A hardened steel ball, 4.95 mm in diameter, works a prosthetic thumb. It sits in a bore in the thumb's aluminium frame, held in front by a narrower mouth. This part closes the bore from behind.

- The bore is tapped M6 × 1 up to 1 mm behind the ball's centre; its front part is smooth, 5 mm in diameter. Its open end lies 7 mm behind the ball's centre, and nothing may stand out there.
- In closing, the ball pushes on this part with up to 330 N, and it rocks up to 35° under load. When a hand without power is forced open by the thumb, the push reaches 1,500 N.
- Play must be set at assembly, and again after wear, from the open end. On the hand, the thumb's carrier stands too close behind that end for a straight screwdriver.
- Grease at assembly only; sweat may reach it.
- One for each hand, 200 a year.

It is bearing and adjuster in one: a short headless screw with a hollow for the ball in its front face. Turning it in takes up the play. Nothing clamps it there, and the moving ball could turn it, so thread locker of medium strength on the clean thread holds each setting. A screwdriver still undoes it.

Phosphor bronze runs well against hardened steel with little grease and resists sweat. At 200 a year it is turned from bar, with the M6 × 1 thread cut in the same setting.

The hollow has the ball's shape, 5 mm in diameter and 1 mm deep, which makes it 4 mm wide at the face. The load is spread over π × 2² = 12.6 mm², so 330 N presses with 26 MPa and the rare 1,500 N with 119 MPa. The face stays 1.5 mm behind the ball's centre, 0.5 mm clear of the bore's front part, which is the room for taking up play.

The screw is 5.5 mm long and ends flush with the frame. A slot, 1.5 mm wide and 1.2 mm deep, takes a screwdriver. After wear, the thumb's pivot pin is driven out first and the thumb lifted clear of its carrier. Between hollow and slot 3.3 mm of bronze remains.

The model, in build123d:

```python
"""Socket screw."""

from build123d import *

TAIL_BLOCK = (-7, 1.8, 4.5)
STUD_BALL_D = 5
CUP_THREAD, CUP_DEEP, CUP_SLOT = 6, 1, (1.5, 1.2)  # M6
UP = (Align.CENTER, Align.CENTER, Align.MIN)
CUP_FACE = CUP_DEEP - STUD_BALL_D / 2


def section(*corners):
    """The half section of a round piece through (diameter, z) corners; a third figure chamfers that corner."""
    points, out = [Vector(corner[0] / 2, corner[1]) for corner in corners], []
    for k, corner in enumerate(corners):
        sides = [points[k - 1], points[(k + 1) % len(points)]]
        out += [points[k] + (side - points[k]).normalized() * corner[2] for side in sides] if len(corner) > 2 else [points[k]]
    with BuildSketch(Plane.XZ) as half:
        Polygon(*out, align=None)
    return half.sketch


def cup_blank():
    return section((0, CUP_FACE), (CUP_THREAD, CUP_FACE, 0.5), (CUP_THREAD, TAIL_BLOCK[0], 0.5), (0, TAIL_BLOCK[0]))


with BuildPart() as screw:
    revolve(cup_blank())
    Sphere(STUD_BALL_D / 2, mode=Mode.SUBTRACT)
    with Locations((0, 0, TAIL_BLOCK[0])):
        Box(2 * CUP_THREAD, *CUP_SLOT, align=UP, mode=Mode.SUBTRACT)

result = screw.part
```
